One NH1 fuse link hangs by its two metal grip lugs in this holder, which sits behind the front of a switch's lid and must pull the link out of its jaws with 175 N on each lug, yet release it by a finger without tools. Taking the link's middle and the mounting plate as datum, the link body ends 88 mm out, the lug heads are 10 mm wide from 90 to 100 mm out on 6 mm necks, and the lugs stand 62 mm apart inside; the lid offers a back face at 107.5 mm, a sill at 104 mm, 81.6 to 79.1 mm below the middle, and a 4.2 mm screw boss 81 mm above it, 96.5 mm out. A window in front slides down 8 mm on runners 21.5 to 25.6 mm either side and 105.6 to 107.3 mm out, which stand 8 to 21 mm above the middle and 29 to 38.5 mm below it with the window up, and has two detent notches, at 19.5 and 27.5 mm up, and probes must reach the lugs through it; there is room for 27 mm either side, but only 25.3 mm higher than 64.5 mm above the middle and 24 mm lower than 47 mm below it.

The holder needs stiff ledges and springy catches in one piece. Moulded PA6-GF30 V0 gives both, in a mould without slides.

Between link body and lug heads only 2 mm is free. The ledges are 1.5 mm thick, with 0.25 mm of play on each face. Slots 6.6 mm wide take the necks, and openings 11 mm wide let the heads in. The link then slides down into the slots.

A V-shaped leaf, 1.8 mm thick, carries a catch that springs in above the upper lug and overlaps its head by 2.7 mm. Pressing a 12 mm wide tab towards the window lifts it.

A second leaf, 2 mm thick, has a tooth for the window's notches. It rests unbent in either one, so it does not creep. Cut-outs for the runners end the window's downward travel. A lip lies on the lid's sill and an ear takes the single screw. The lower end narrows to 47.4 mm, to pass the limit there.

The model, in build123d:

```python
"""Fuse retainer."""

from build123d import *

WALL = 2.5
PLAY = 0.25
DRAFT = 0.5
SCREW_HOLE = 4.5
CUT = Mode.SUBTRACT
BLADE_Z = 50
BODY_Z, LUG_Z = (BLADE_Z - 15, BLADE_Z + 38), (BLADE_Z + 40, BLADE_Z + 50)
BASE_Y = 115
RIB = 2
BARB = 0.8
LID_Z = (74.5, 110)
CHIN_Y = -80
FRAME_Z = LID_Z[1] - WALL
SILL_Z = 104
TOOTH_H = 1.3
RETAINER_SCREW_Y = 81
PANE_Z, WINDOW_TRAVEL = FRAME_Z + 0.2, 8
PROBE_Y = (63, 41, -25, -46)
SEAL_Y = -66.5
SEAL_D = (2.5, 6)
RUNNER_X = (21.5, 25.6)
RUNNER_Y = ((8, 21), (-38.5, -29))
CAGE_X, CAGE_Y, CAGE_T, BAND_Y = 25, (-77, 73.5), 2.8, 66.5
WAIST_X, WAIST_Y = 23.7, -44  # the lower end narrows where the lid leaves only 24 either side
EAR_X, EAR_Y, EAR_Z = 9, 86, (94, 96.5)
LEDGE_Z, LUG_NECK, LUG_HEAD = (BODY_Z[1] + PLAY, LUG_Z[0] - PLAY), 6.6, 11  # for heads 10 wide on necks of 6
UPPER_SLOT, LOWER_SLOT, WELL_Z, LIP_Y = (30.5, 36), (-37.2, -27.5), LEDGE_Z[1] + 2, CHIN_Y - 1
RAIL_X, UPPER_Y, LOWER_Y, LEG_Y, RAIL_STEP = 12.5, (9, 44), (-41, -23), -59, (17.5, 5)
WELL = ((4.5, 22.5), (7.5, 27.5), (RAIL_X + RIB, 27.5), (RAIL_X + RIB, UPPER_Y[1]))
VEE, VEE_EYE = ((2.8, 32.5), (2.8, 36.5), (5, 44), (15, 61), (15, 68)), ((2.5, 50), (8, 62), (8, 68))
VEE_T, VEE_SLOPE = 1.8, 8
CATCH_Y, CATCH_Z, CATCH_W = (33.8, 47), LUG_Z[1] - 2.7, 3
RELEASE_X, RELEASE_Y, RELEASE_Z = 6, (46.5, 48.7), 92
LEAF_X, LEAF_Y, LEAF_TOOTH_X, LEAF_TOOTH_L = (-RAIL_X, 9), (18, 21), 6, 4
PRONG_X, PRONG_Y, PRONG_Z, PRONG_W = 8, -13, 92, (4.6, 2)


def span(us, vs, mode=Mode.ADD, r=0):
    """A rectangle over two spans, with corners of radius r."""
    size = abs(us[1] - us[0]), abs(vs[1] - vs[0])
    with Locations((sum(us) / 2, sum(vs) / 2)):
        return RectangleRounded(*size, r, mode=mode) if r else Rectangle(*size, mode=mode)


def about(middle, width):
    return middle - width / 2, middle + width / 2


def both(half):
    return -half, half


def wider(pair, by):
    return pair[0] - by, pair[1] + by


def symmetric(half):
    """The corners of an outline, from those of its right half going up."""
    return [*half, *[(-x, y) for x, y in reversed(half)]]


def pad(xs, ys, zs, mode=Mode.ADD, draft=DRAFT):
    """A block that narrows from the first Z to the second."""
    root = Plane.XY.offset(zs[0])
    with BuildSketch(root) as plan:
        span(xs, ys)
    body = extrude(plan.sketch, abs(zs[1] - zs[0]), taper=draft, mode=Mode.PRIVATE)
    return add(body if zs[1] > zs[0] else body.mirror(root), mode=mode)


def block(xs, ys, zs, mode=Mode.ADD):
    return pad(xs, ys, zs, mode, 0)


def pins(places, d, zs, mode=Mode.ADD, draft=DRAFT):
    """Round bosses or holes that narrow from the first Z to the second."""
    with BuildSketch(Plane.XY.offset(zs[0])) as plan:
        with Locations(*places):
            Circle(d / 2)
    return extrude(plan.sketch, zs[1] - zs[0], taper=draft, mode=mode)


def teeth(plane, tips, length, mode=Mode.ADD):
    """Detent teeth, or their notches, with flanks at 45 degrees."""
    with BuildSketch(plane) as section:
        with Locations(*[(u, z - TOOTH_H) for u, z in tips]):
            RectangleRounded(2, 2, 0.3, rotation=45)
    return extrude(section.sketch, length / 2, both=True, mode=mode)


VEE_PLANE = Plane(Location((0, BAND_Y, FRAME_Z - 0.3), (VEE_SLOPE, 0, 0)) * Pos(0, -BAND_Y))
RUNNER_WAYS = [(low - WINDOW_TRAVEL, high + PLAY) for low, high in RUNNER_Y]

plate, deep, well_x = (FRAME_Z, FRAME_Z - WALL), (FRAME_Z, LEDGE_Z[0]), RAIL_X + RIB
with BuildPart() as cage:
    # Upper seat: a well whose floor is the ledge behind the lug's head
    with BuildSketch(Plane.XY.offset(FRAME_Z)):
        Polygon(*symmetric(WELL), align=None)
    extrude(amount=LEDGE_Z[0] - FRAME_Z, taper=DRAFT)
    with BuildSketch(Plane.XY.offset(FRAME_Z)):
        Polygon(*symmetric([*WELL[:3], (well_x, BAND_Y)]), align=None)
        offset(amount=-RIB, kind=Kind.INTERSECTION)
    extrude(amount=WELL_Z - FRAME_Z, taper=DRAFT, mode=CUT)
    block(about(0, LUG_HEAD), (UPPER_SLOT[0], BAND_Y), (LEDGE_Z[1], WELL_Z), CUT)
    # Lower seat: a block of three cells; the middle one is as wide as the lug's head
    pad(both(well_x), LOWER_Y, deep)
    pad(about(0, LUG_HEAD), (LOWER_Y[0] + RIB, LOWER_SLOT[1] + 1), (FRAME_Z, LEDGE_Z[1]), CUT)
    pad((LUG_HEAD / 2 + 1.5, RAIL_X), wider(LOWER_Y, -RIB), (FRAME_Z, LEDGE_Z[1]), CUT)
    pad(about(0, LUG_HEAD), (LOWER_SLOT[1], 0), (LEDGE_Z[0], plate[1]), CUT)
    block(about(0, LUG_HEAD), (UPPER_SLOT[1], BAND_Y), LEDGE_Z, CUT)
    for slot in (UPPER_SLOT, LOWER_SLOT):
        block(about(0, LUG_NECK), (slot[0], slot[1] + 1), (LEDGE_Z[0], WELL_Z), CUT)
    # The right half of the frame
    pad((CAGE_X - CAGE_T, CAGE_X), (WAIST_Y - RIB, CAGE_Y[1]), deep)
    pad((WAIST_X - RIB - 0.2, WAIST_X), (CAGE_Y[0], WAIST_Y + RIB), deep)
    for y in (UPPER_Y[1], LOWER_Y[1]):
        pad((well_x - 1, CAGE_X - 1), (y - RIB, y), deep)
    for x, y in ((WAIST_X, CAGE_Y[0]), (CAGE_X, CAGE_Y[1] - RIB)):
        pad((-1, x - 1), (y, y + RIB), (FRAME_Z, EAR_Z[0]))
    with BuildSketch(Plane.XY.offset(FRAME_Z)):
        span((0, CAGE_X - 1), (BAND_Y, CAGE_Y[1] - 1))
        span((RAIL_X + 0.5, CAGE_X - 1), (UPPER_Y[0], UPPER_Y[1] - 1))
        span((RAIL_STEP[0], CAGE_X - 1), (RAIL_STEP[1], UPPER_Y[0]))
        span((RAIL_X + 0.5, WAIST_X - 0.5), (LEG_Y, LOWER_Y[1] - 1))
        span((0, LUG_HEAD / 2), (PROBE_Y[3] - 4, LOWER_Y[0] + 1))  # shutters behind the probe holes
        span((0, LUG_HEAD / 2), (PROBE_Y[2], PROBE_Y[2] + 4))
        span((0, 4), (PROBE_Y[0] - 3.5, BAND_Y))
    extrude(amount=-WALL)
    with BuildSketch(Plane.XY.offset(FRAME_Z)):  # prong that leads the lower lug in
        with Locations((PRONG_X, 0)):
            Polygon(*symmetric([(PRONG_W[0] / 2, LOWER_Y[1] - 1), (PRONG_W[1] / 2, PRONG_Y)]), align=None)
    extrude(amount=LEDGE_Z[0] - FRAME_Z, taper=DRAFT)
    pad(about(PRONG_X, PRONG_W[0] + 0.2), (LOWER_Y[1] + PLAY, 0), (FRAME_Z, PRONG_Z), CUT)
    for ys in RUNNER_WAYS:  # ways for the window's runners, which end its travel
        block((RUNNER_X[0] - PLAY, CAGE_X), ys, plate, CUT)
    # A lip that lies on the lid's sill, and an ear for the screw
    block((0, WAIST_X - 0.5), (LIP_Y, CAGE_Y[0] + 1), (SILL_Z, SILL_Z + WALL))
    block((0, SEAL_D[1]), (CHIN_Y, SEAL_Y), (SILL_Z + WALL, FRAME_Z), CUT)
    pad((-1, EAR_X), (CAGE_Y[1] - 1, EAR_Y), (FRAME_Z, EAR_Z[0]))
    pad((-1, EAR_X - RIB), (CAGE_Y[1], BASE_Y), (FRAME_Z, EAR_Z[1]), CUT)
    split(bisect_by=Plane.YZ)
    mirror(about=Plane.YZ)
    pins([(0, RETAINER_SCREW_Y)], SCREW_HOLE, EAR_Z, CUT, 0)
    # V-shaped catch: the upper lug slides down under its ramp, and its square face locks the link in the slot's end
    with BuildSketch(VEE_PLANE):
        Polygon(*symmetric(VEE), align=None)
        Polygon(*symmetric(VEE_EYE), align=None, mode=CUT)
    extrude(amount=VEE_T, dir=(0, 0, -1))
    with BuildPart():
        with BuildSketch(Plane.YZ):
            face, end = CATCH_Y
            Polygon((face, CATCH_Z), (face + 1, CATCH_Z), (end, LUG_Z[1] + 2), (end, FRAME_Z), (face - 0.1, FRAME_Z), align=None)
        extrude(amount=CATCH_W / 2, both=True)
        # Release tab: pressed toward the window, it lifts the catch and the link slides out
        pad(both(RELEASE_X), RELEASE_Y, (FRAME_Z, RELEASE_Z))
        split(bisect_by=VEE_PLANE.offset(-VEE_T / 2), keep=Keep.BOTTOM)
    # Detent leaf for the window; it rests unbent in either notch, so the nylon does not creep
    block((LEAF_X[0] - 1, LEAF_X[1]), LEAF_Y, (FRAME_Z, FRAME_Z - RIB))
    teeth(Plane.YZ.offset(LEAF_TOOTH_X), [(sum(LEAF_Y) / 2, PANE_Z + BARB)], LEAF_TOOTH_L)

result = cage.part
```
